Back-up stop behind one piston of an air cylinder, used only if the main stop wears; it then takes about 230 N. Datum: the flange of the metal holder it sits on; distances run rearward.

- Holder: flange 8.4 mm across; then a neck, 5.96 mm across and 0.8 mm long; then a barb, 6.5 mm across, ending at 1.3 mm. The bumper must fit and come off without tools.
- A flat end plug stands at 2.8 mm. In normal stops it comes to 2.27 mm, and must not be touched.
- The cylinder bore is 10 mm, and air enters it beside this part.
- With the bumper against the plug, air must still reach the whole piston.
- A 2 mm key passes through the middle.
- 0 to 60 °C, with traces of oil.
- 10,000 a year.

It has to stretch over a barb and still take a blow, so I mould it in polyurethane, 95 Shore A, taken at 45 MPa.

It is 2 mm thick. That leaves 0.8 mm to the plug at rest and about 0.27 mm in a normal stop, so it stays out of the way until the main stop has worn.

A collar, 0.7 mm long with a 5.7 mm bore, grips the 5.96 mm neck. Behind it the bore opens to 6.6 mm and clears the barb. The barb's end lies 0.7 mm below the striking face. A 230 N blow should squeeze the bumper by about 0.45 mm, so metal stays off the plug.

The outside is 8.4 mm, flush with the flange, which leaves a 0.8 mm ring of air in the bore. Four vents, 1 mm wide and 0.4 mm deep, cross the striking face. Without them the bumper could seal against the plug, and incoming air would not reach the middle of the piston.

The part in build123d (millimetres):

```python
"""Bumper. The rear bumper. Its vents let air reach the whole piston while it lies against the plug."""

from build123d import *

NECK = 8.4  # outside diameter, the same as the holder's flange; it leaves a ring of air in the cylinder bore
BUMPER_T, BUMPER_BORE, BUMPER_COLLAR, BUMPER_MOUTH = 2, 5.7, 0.7, 6.6
BUMPER_VENTS, VENT_W, VENT_DEPTH = 4, 1, 0.4
UP = (Align.CENTER, Align.CENTER, Align.MIN)
DOWN = (Align.CENTER, Align.CENTER, Align.MAX)

with BuildPart() as bumper:
    Cylinder(NECK / 2, BUMPER_T, align=UP)
    with Locations((0, 0, BUMPER_T)):
        CounterBoreHole(BUMPER_BORE / 2, BUMPER_MOUTH / 2, BUMPER_T - BUMPER_COLLAR, BUMPER_T)
    with Locations((0, 0, BUMPER_T)), PolarLocations(NECK / 2, BUMPER_VENTS):
        Box(NECK / 2, VENT_W, VENT_DEPTH, align=DOWN, mode=Mode.SUBTRACT)

result = bumper.part
```
